- Round wall of the hub from which six gripper arms are braced.
- Datum: the hub's axis and the wall's lower edge.
- Below: a floor disc, 1,860 mm in diameter, with a 1,560 mm opening in its middle.
- Inside: a lid disc of 1,839.9 mm, 12 mm thick, its top 250 mm above the datum; six radial ribs, 12 mm thick and 238 mm high, every 60°.
- Outside: six brace tubes, 110 mm wide and 120 mm high, from 20 to 140 mm above the datum, each in line with a rib. With the ring on three arms, a tube pulls outwards with about 60 kN.
- Hot rings hang below; the hub is painted.
- Plate comes in 6 m lengths. Two hubs a year.

Because each brace tube has a rib behind it, the wall need not carry the pull round its circumference. It passes the force through to the rib: 60,000 / (12 × 120) = 42 N/mm² over the rib's strip behind the tube. The tube's side walls stand about 50 mm off the rib and bend the shell there, which the proof load has to test.

The wall is a ring 1,860 mm outside, 250 mm high and 10 mm thick, in S355. It stands flush with the floor disc's edge and leaves a bore of 1,840 mm, drawn 0.05 mm clear of the lid all round. Rolling can't hold that: 1 mm on the strip's length alters the bore by 0.3 mm. So the rolled strip is clamped round the lid with its seam open and trimmed to meet, and the lid squares the ring up before the seam is welded.

It is cut as a strip and rolled. The strip's length on its middle line is π × 1,850 = 5,812 mm, so one 6 m plate makes the ring with a single seam, and the strip is cut 50 mm over for the trimming. There are no holes, and only the seam's edges need a bevel: lid, floor, ribs and tubes all join it with fillet welds, the floor's laid inside, through its opening.

CAD program (CadQuery, mm):

```python
"""Drum shell about the hub's axis (z); its lower edge, the brief's datum, is at z = 1240."""

import cadquery as cq

DRUM_R = 930
DRUM_T = 10
DRUM_LOW = 1240
DRUM_TOP = 1490

result = (
    cq.Workplane("XY", origin=(0, 0, DRUM_LOW))
    .circle(DRUM_R)
    .circle(DRUM_R - DRUM_T)
    .extrude(DRUM_TOP - DRUM_LOW)
)
```
